This is the fixed bottom tube of a folding music stand's three-part column. Heights are from its lower end, and angles run round it. Three leg braces pivot on 4 mm rivets through the wall, 6 mm up, at 60, 180 and 300 degrees. A runner with an 18.4 mm bore slides outside. Its underside must stop 84 mm up, and with the legs folded its top is at 373 mm. A collar covers the tube's top 15 mm and locks with a small barb in a 5 mm hole, 5 mm below the top end at 30 degrees. A 15 mm tube slides inside, in guides at least 0.6 mm thick. The column sees up to 6 N m of bending, and clamp pads press on the outside. The stand is used indoors and now and then outdoors; 60,000 tubes are needed a year.

The runner's bore and the guides inside settle the section. An 18 mm tube leaves the runner 0.4 mm of play, with room for a coat. A 0.7 mm wall gives a 16.6 mm bore, so 0.8 mm is left on each side of the inner tube for its guides.

Bending is mild: 6 N m on a modulus of 158 mm³ is 38 MPa at the runner, where no hole weakens the tube. Steel (S355) tube is sawn, drilled and powder coated.

Folded runner and collar need 373 + 15 = 388 mm; I make the tube 405 mm long. The brace holes are 4.3 mm, which leaves the rivets play.

The runner's stop is a dimple pressed out of the wall, so it adds no piece. It is 5 mm wide and 1 mm high, centred 81.3 mm up so that its upper edge is at 84 mm. Its sides lean in by 30 degrees, so that the wall stretches instead of shearing. It sits at 30 degrees, in line with the barb's hole.

CAD program (CadQuery, mm):

```python
"""Lower tube. The dimple is pressed out from inside, behind the column, once the runner is on."""

from math import cos, radians, sin, tan
import cadquery as cq

LOWER_D = 18
OUTER_WALL = 0.7
LOWER_L = 405
LOWER_Z = 107
DIMPLE_D, DIMPLE_H, DIMPLE_SLOPE = 5, 1, 30  # stops the runner where the legs are widest
BARB_DOWN = 5
BARB_HOLE = 5
RUNNER_TURN = -150
LOWER_TURN = -150
LEG_L = 370
LEG_TAIL = 6.5
LEG_SLOPE = 31.5
LEG_TURNS = (-90, 30, 150)
FOOT_D = 24
FOOT_SOLE = 2
FOOT_EDGE = 1
RUNNER_DOWN = 10
BRACE_END = 6
LEG_HOLE = 4.3
SLOPE = radians(LEG_SLOPE)
FOOT_AT = LEG_L - LEG_TAIL + FOOT_SOLE  # rim of the foot, from the leg's pivot
RUNNER_Z = FOOT_AT * sin(SLOPE) + FOOT_D / 2 * cos(SLOPE) - 0.4 * FOOT_EDGE
DIMPLE_UP = RUNNER_Z - RUNNER_DOWN - DIMPLE_D / 2 - LOWER_Z
LOWER_HOLES = [(turn - 90, BRACE_END, LEG_HOLE) for turn in LEG_TURNS] + [(LOWER_TURN + 180, LOWER_L - BARB_DOWN, BARB_HOLE)]


def radial(turn, z):
    """A plane through the column's axis, facing the way of turn."""
    return cq.Plane(origin=(0, 0, z), xDir=(0, 0, 1), normal=(cos(radians(turn)), sin(radians(turn)), 0))


def tube(d, wall, length, holes):
    """holes: turn, height and size of each hole through one wall."""
    piece = cq.Workplane("XY").circle(d / 2).circle(d / 2 - wall).extrude(length)
    for turn, z, hole_d in holes:
        piece = piece.cut(cq.Workplane(radial(turn, z)).circle(hole_d / 2).extrude(d))
    return piece


def dimple(sunk):
    """The dimple's cone, sunk below its outer face."""
    plane = radial(RUNNER_TURN + 180, DIMPLE_UP)
    slope = tan(radians(DIMPLE_SLOPE))
    height = 1.5 * DIMPLE_H
    top_r = DIMPLE_D / 2 - (DIMPLE_H + sunk) * slope
    base = plane.toWorldCoords((0, 0, LOWER_D / 2 + DIMPLE_H - sunk - height))
    return cq.Workplane(obj=cq.Solid.makeCone(top_r + height * slope, top_r, height, base, plane.zDir))


result = (
    tube(LOWER_D, OUTER_WALL, LOWER_L, LOWER_HOLES)
    .union(dimple(0))
    .cut(dimple(OUTER_WALL))
)
```
